The body carries the jaws and mechanism of a 175 mm lathe chuck that runs at 6,000 rpm in coolant; 400 a year. Depths run back from its front face.
- Three jaws at 120 degrees slide 3.2 mm radially. Necks are 30.96 wide, flanges 49 wide from depth 20.02 to 33.98, and 12 mm tails with 24 mm heads reach radius 75 and depth 58.
- Each jaw grips with 19.1 kN, 16 mm in front of the face, or outward with half of that, two million times.
- A 97.96 plunger enters from the rear, stops at depth 23 and moves back 15 mm.
- A sleeve turns in the front: journal 56.96, flange radius 40.4 to depth 12.9. Segments 4 thick and 104.8 across cover it, held by six M4 screws at radius 47, 20 degrees to each side of the M10 bolts. A 3 mm pin at radius 32.5, opposite jaw 1, limits the sleeve's turn, and an M4 ball plunger at radius 34.5, midway between jaws 1 and 2, holds its settings.
- A 139.98 adapter seats at depth 77, held by three M6 screws on 116, in line with the jaws.
- Three M10 bolts on 104.78 pass midway between the jaws.
- It needs an M8 lifting eye and a means of balancing.

The plunger pulls about 64 mm behind the grip, which tilts each jaw with 19.1 x 64 = 1,200 N m, under which the guides slide. So the body is 16MnCr5, turned from a sawn round, milled, case-hardened and ground.

Cross-shaped slots, 31 wide and 50 behind the lips, guide the jaws. The lips are 20 thick, and 2 mm chamfers clear the jaws' roots. Outward gripping lifts the lips near the rim, so from radius 62 their roots are drilled to 2.5 mm diameter before the slots are milled.

The tails keep the jaws from entering at the rim. An 84 mm bore lets them in from the rear, and the ledge around it is the plunger's front stop. The pockets for the tails are only 14 wide, so that the 98 mm bore backs the plunger beside them.

Six pockets in the rear save weight. Two M10 holes in the rim take balancing screws, and an M8 hole takes the eye.

CAD program (CadQuery, mm):

```python
"""Body."""

import math
import cadquery as cq

JAWS = 3
SECTOR = 360 / JAWS
JAW_ANGLES = [k * SECTOR for k in range(JAWS)]
BOLT_ANGLES = [a + SECTOR / 2 for a in JAW_ANGLES]
LEAD_IN = 0.5
RELIEF_W, RELIEF_DEPTH = 2, 0.3  # run-out for the grinding wheel
TICK_W, TICK_DEPTH = 0.6, 0.28  # engraved with a 90 degree point
DRILL_POINT = 140
PITCH = {4: 0.7, 5: 0.8, 6: 1, 8: 1.25, 10: 1.5}
TAP_DRILL = {4: 3.3, 5: 4.2, 6: 5, 8: 6.8, 10: 8.5}
STROKE = 15
WEDGE_ANGLE = 12
WEDGE_SLOPE = math.tan(math.radians(WEDGE_ANGLE))
JAW_STROKE = STROKE * WEDGE_SLOPE
BODY_D, BODY_L, BODY_CHAMFER = 175, 82, 1.2
RECESS_D, RECESS_DEPTH = 140, 5  # H6, for the back plate
BOLT_CIRCLE, BOLT_HOLE_D = 104.78, 11  # A2-5, for three M10 x 95, which are fitted at the lathe
BOLT_BORE_D, BOLT_BORE_DEPTH = 17.5, 12
ADAPTER_CIRCLE, ADAPTER_M, ADAPTER_TAPPED = 116, 6, 10  # the back plate's own screws
SEAT_D, SEAT_DEPTH = 83, 13  # room for the sleeve's flange
JOURNAL_D = 57  # H7
PLUNGER_D, LEDGE_DEPTH = 98, 23  # H7; the bolt holes open into it, and its ledge is the plunger's forward stop
GUIDE_W = 31
FLANGE_SLOT_W, FLANGE_FRONT, FLANGE_BACK, GUIDE_CHAMFER = 50, 20, 34, 2
LIP_ROOT_D, LIP_ROOT_FROM, LIP_ROOT_RUN_OUT = 2.5, 62, 20  # a drilled hole rounds each lip's root toward the rim, where a jaw that grips in a bore lifts it
ENTRY_D, ENTRY_DEPTH = 84, FLANGE_FRONT  # lets the master jaws in from the rear; its floor leads their flanges into the slots
RIB_POCKET_W, RIB_POCKET_R, RIB_POCKET_DEPTH, RIB_POCKET_CHAMFER = 14, 71, 59, 1.2  # narrow, so that the bore backs the plunger's lips
POCKET_R, POCKET_W, POCKET_FROM, POCKET_TO, POCKET_FLOOR = 60.5, 17, 19, 43, 39  # lightening
BALANCE_D, BALANCE_HOLES = 14, [(280, 24.5), (200, 12.5)]  # angle and depth under a pocket; they weigh against the holes in the rim
EYE_M, EYE_ANGLE, EYE_DEPTH, EYE_TAPPED = 8, 30, 43, 17  # for a lifting eye, DIN 580 or JIS B 1168 (shank 13 or 15); drilled through into a pocket
TRIM_M, TRIM_SPOT_D, TRIM_DEPTH, TRIM_TAPPED = 10, 14, 9.5, 17  # two slanted holes
TRIM_HOLES = [(30, 48, 69), (130, -38.5, 75.5)]  # direction, offset from the axis, height of the spot face
SCALE_ZERO, SCALE_TICKS, SCALE_LONG, SCALE_SHORT = 51, 11, 4.5, 2.5  # one tick a serration
MARK_FRAME, MARK_L = 5.2, 3.3  # stroke mark beside jaw 1: a bracket as wide as the stroke, framed by two lines
SERRATION = 1.5
JAW_END = 88.5
INDEX_TOOTH = 11
DIAL_D = 105
DIAL_T = 4
DIAL_SCREW_M = 4
DIAL_SCREW_R = 47
DIAL_SCREW_ANGLE = 20
DIAL_TAPPED = 8
CLICK_R = 34.5
CLICK_ANGLE = 60
STOP_R = 32.5
STOP_ANGLE = 180
BALL_PLUNGER_D = 4  # thread, M
SPRING_PIN_D = 3  # nominal diameter: that of the drilled hole


def polar(r, angle):
    return r * math.cos(math.radians(angle)), r * math.sin(math.radians(angle))


BODY_R = BODY_D / 2
INDEX_R = JAW_END - (INDEX_TOOTH - 0.5) * SERRATION
MARK_MID = INDEX_R - JAW_STROKE / 2
PLATE_DEPTH = BODY_L - RECESS_DEPTH


def rim_plane(angle, height, depth, offset=0):
    """A plane that looks out of the rim at that angle, that far from the axis; its x runs round the chuck."""
    out, side = cq.Vector(*polar(1, angle)), cq.Vector(*polar(1, angle + 90))
    return cq.Plane(origin=out * height + side * offset - cq.Vector(0, 0, depth), xDir=side, normal=out)


def turned(cutter, angle):
    """The cutter, turned about the chuck's axis."""
    return cutter.rotate((0, 0, 0), (0, 0, 1), angle)


def drilled_depth(m, tapped):
    """The full diameter of a blind tap hole runs three pitches past the thread."""
    return tapped + 3 * PITCH[m]


def hole(*steps, mouth=0, point=180):
    """The cutter for a hole down from z = 0, in steps of (diameter, depth), with a chamfered mouth and a point of that angle."""
    r = steps[0][0] / 2
    outline, top = [(0, 0), (r + mouth, 0)] if mouth else [(0, 0)], mouth
    for d, depth in steps:
        outline += [(d / 2, -top), (d / 2, -depth)]
        top = depth
    outline.append((0, -top - steps[-1][0] / 2 * math.tan(math.radians(90 - point / 2))))
    return cq.Workplane("XZ").polyline(outline).close().revolve(360, (0, 0, 0), (0, 1, 0))


def tapped_hole(m, tapped, mouth=0):
    return hole((m, tapped), (TAP_DRILL[m], drilled_depth(m, tapped)), mouth=mouth, point=DRILL_POINT)


def tick(start, end):
    """The cutter for an engraved line in the plane z = 0."""
    (x0, y0), (x1, y1) = start, end
    length, angle = math.hypot(x1 - x0, y1 - y0), math.degrees(math.atan2(y1 - y0, x1 - x0))
    return (
        cq.Workplane("XY")
        .center((x0 + x1) / 2, (y0 + y1) / 2)
        .slot2D(length + TICK_W, TICK_W, angle)
        .extrude(-TICK_DEPTH, taper=45)
    )


def scale_lines():
    return [((x, GUIDE_W / 2 - TICK_W), (x, GUIDE_W / 2 + (SCALE_SHORT if k % 5 else SCALE_LONG))) for k in range(SCALE_TICKS) for x in [SCALE_ZERO + k * SERRATION]]


def mark_lines():
    """A bracket, whose legs the master jaw's index reaches at the two ends of the stroke, and a line on each side of it."""
    near, far = GUIDE_W / 2 - TICK_W, GUIDE_W / 2 + MARK_L
    lines = [((MARK_MID + way * w / 2, near), (MARK_MID + way * w / 2, far)) for w in (MARK_FRAME, JAW_STROKE) for way in (-1, 1)]
    return lines + [((MARK_MID - JAW_STROKE / 2, far), (MARK_MID + JAW_STROKE / 2, far))]


def body_profile():
    """Half the turned section, (radius, z), from the face round the rim and back through the bore."""
    c, floor = BODY_CHAMFER, RECESS_DEPTH - BODY_L
    recess, bore, journal = RECESS_D / 2, PLUNGER_D / 2, JOURNAL_D / 2
    return [
        (DIAL_D / 2, 0), (BODY_R - c, 0), (BODY_R, -c), (BODY_R, c - BODY_L), (BODY_R - c, -BODY_L),
        (recess + LEAD_IN, -BODY_L), (recess, LEAD_IN - BODY_L), (recess, floor - RELIEF_W), (recess + RELIEF_DEPTH, floor - RELIEF_W), (recess + RELIEF_DEPTH, floor),
        (bore + LEAD_IN, floor), (bore, floor + LEAD_IN), (bore, -LEDGE_DEPTH - RELIEF_W), (bore + RELIEF_DEPTH, -LEDGE_DEPTH - RELIEF_W), (bore + RELIEF_DEPTH, -LEDGE_DEPTH),
        (ENTRY_D / 2, -LEDGE_DEPTH), (ENTRY_D / 2, -ENTRY_DEPTH), (journal, -ENTRY_DEPTH), (journal, -SEAT_DEPTH - LEAD_IN), (journal + LEAD_IN, -SEAT_DEPTH),
        (SEAT_D / 2, -SEAT_DEPTH), (SEAT_D / 2, -DIAL_T), (DIAL_D / 2, -DIAL_T),
    ]


def pocket_cutter():
    inner, outer, middle = POCKET_R - POCKET_W / 2, POCKET_R + POCKET_W / 2, (POCKET_FROM + POCKET_TO) / 2
    return (
        cq.Workplane("XY", origin=(0, 0, -POCKET_FLOOR))
        .moveTo(*polar(outer, POCKET_FROM))
        .threePointArc(polar(outer, middle), polar(outer, POCKET_TO))
        .tangentArcPoint(polar(inner, POCKET_TO), relative=False)
        .threePointArc(polar(inner, middle), polar(inner, POCKET_FROM))
        .tangentArcPoint(polar(outer, POCKET_FROM), relative=False)
        .close()
        .extrude(-BODY_L)
    )


pocket = pocket_cutter()
lines = cq.Workplane("XY").newObject([tick(*line).val() for line in scale_lines()])
marks = [tick(*line) for line in mark_lines()]
bolt_hole = hole((BOLT_BORE_D, BOLT_BORE_DEPTH), (BOLT_HOLE_D, BODY_L), mouth=LEAD_IN)
dial_hole, adapter_hole = tapped_hole(DIAL_SCREW_M, DIAL_TAPPED), tapped_hole(ADAPTER_M, ADAPTER_TAPPED)
eye_hole, trim_hole = tapped_hole(EYE_M, EYE_TAPPED, mouth=2 * LEAD_IN), tapped_hole(TRIM_M, TRIM_TAPPED, mouth=LEAD_IN)
balance_holes = [(angle, hole((BALANCE_D, depth), point=DRILL_POINT)) for angle, depth in BALANCE_HOLES]
pin_hole = hole((SPRING_PIN_D, ENTRY_DEPTH - SEAT_DEPTH))
click_hole = hole((BALL_PLUNGER_D, ENTRY_DEPTH - SEAT_DEPTH))

body = cq.Workplane("XZ").polyline(body_profile()).close().revolve(360, (0, 0, 0), (0, 1, 0))

# Jaw guides
guide = cq.Workplane("XY", origin=(0, 0, -FLANGE_BACK)).box(BODY_D, GUIDE_W, FLANGE_BACK, centered=(False, True, False))
flange_slot = (
    cq.Workplane("XY", origin=(JOURNAL_D / 2, 0, -FLANGE_BACK))
    .box(BODY_D, FLANGE_SLOT_W, FLANGE_BACK - FLANGE_FRONT, centered=(False, True, False))
    .edges("|X and >Z")
    .fillet(LIP_ROOT_D / 2)
)
square_roots = (
    cq.Workplane("XY", origin=(0, 0, -FLANGE_FRONT - LIP_ROOT_D))
    .box(LIP_ROOT_FROM + LIP_ROOT_RUN_OUT, FLANGE_SLOT_W, LIP_ROOT_D, centered=(False, True, False))
    .edges("|Z and >X")
    .fillet(LIP_ROOT_RUN_OUT)
)
guide_chamfer = (
    cq.Workplane("YZ", origin=(0, 0, -FLANGE_FRONT))
    .polyline([
        (-GUIDE_W / 2 - GUIDE_CHAMFER, 0), (GUIDE_W / 2 + GUIDE_CHAMFER, 0),
        (GUIDE_W / 2, GUIDE_CHAMFER), (-GUIDE_W / 2, GUIDE_CHAMFER),
    ])
    .close()
    .extrude(BODY_D)
)
rib_pockets = [
    cq.Workplane("XY", origin=(PLUNGER_D / 2, 0, -FLANGE_BACK))
    .slot2D(2 * RIB_POCKET_R - PLUNGER_D + width, width)
    .extrude(-depth, taper=taper)
    for width, depth, taper in ((RIB_POCKET_W, RIB_POCKET_DEPTH - FLANGE_BACK, 0), (RIB_POCKET_W + 2 * RIB_POCKET_CHAMFER, RIB_POCKET_CHAMFER, 45))
]
for cutter in (guide, flange_slot, square_roots, guide_chamfer, *rib_pockets):
    for a in JAW_ANGLES:
        body = body.cut(turned(cutter, a))

# Rear: lightening pockets, balance holes and the back plate's holes
for a in JAW_ANGLES:
    body = body.cut(turned(pocket, a)).cut(turned(pocket, a - POCKET_FROM - POCKET_TO))
for angle, balance_hole in balance_holes:
    body = body.cut(balance_hole.rotate((0, 0, 0), (1, 0, 0), 180).translate((*polar(POCKET_R, angle), -POCKET_FLOOR)))
for a in JAW_ANGLES:
    body = body.cut(adapter_hole.rotate((0, 0, 0), (1, 0, 0), 180).translate((*polar(ADAPTER_CIRCLE / 2, a), -PLATE_DEPTH)))

# Face: bolts, dial screws, the sleeve's stop pin and ball plunger
for a in BOLT_ANGLES:
    body = body.cut(bolt_hole.translate((*polar(BOLT_CIRCLE / 2, a), 0)))
    for way in (-1, 1):
        body = body.cut(dial_hole.translate((*polar(DIAL_SCREW_R, a + way * DIAL_SCREW_ANGLE), -DIAL_T)))
body = body.cut(pin_hole.translate((*polar(STOP_R, STOP_ANGLE), -SEAT_DEPTH)))
body = body.cut(click_hole.translate((*polar(CLICK_R, CLICK_ANGLE), -SEAT_DEPTH)))

# Rim: lifting eye and balancing screws
body = body.cut(cq.Workplane(obj=eye_hole.val().moved(cq.Location(rim_plane(EYE_ANGLE, BODY_R, EYE_DEPTH)))))
for angle, offset, height in TRIM_HOLES:
    spot = rim_plane(angle, height, TRIM_DEPTH, offset)
    spot_face = (
        cq.Workplane(spot)
        .center(math.copysign(TRIM_SPOT_D / 2, offset), 0)
        .slot2D(2 * TRIM_SPOT_D, TRIM_SPOT_D)
        .extrude(BODY_R - height)
    )
    body = body.cut(spot_face).cut(cq.Workplane(obj=trim_hole.val().moved(cq.Location(spot))))

# Scales
for a in JAW_ANGLES:
    body = body.cut(turned(lines, a))
for mark in marks:
    body = body.cut(mark)

result = body
```
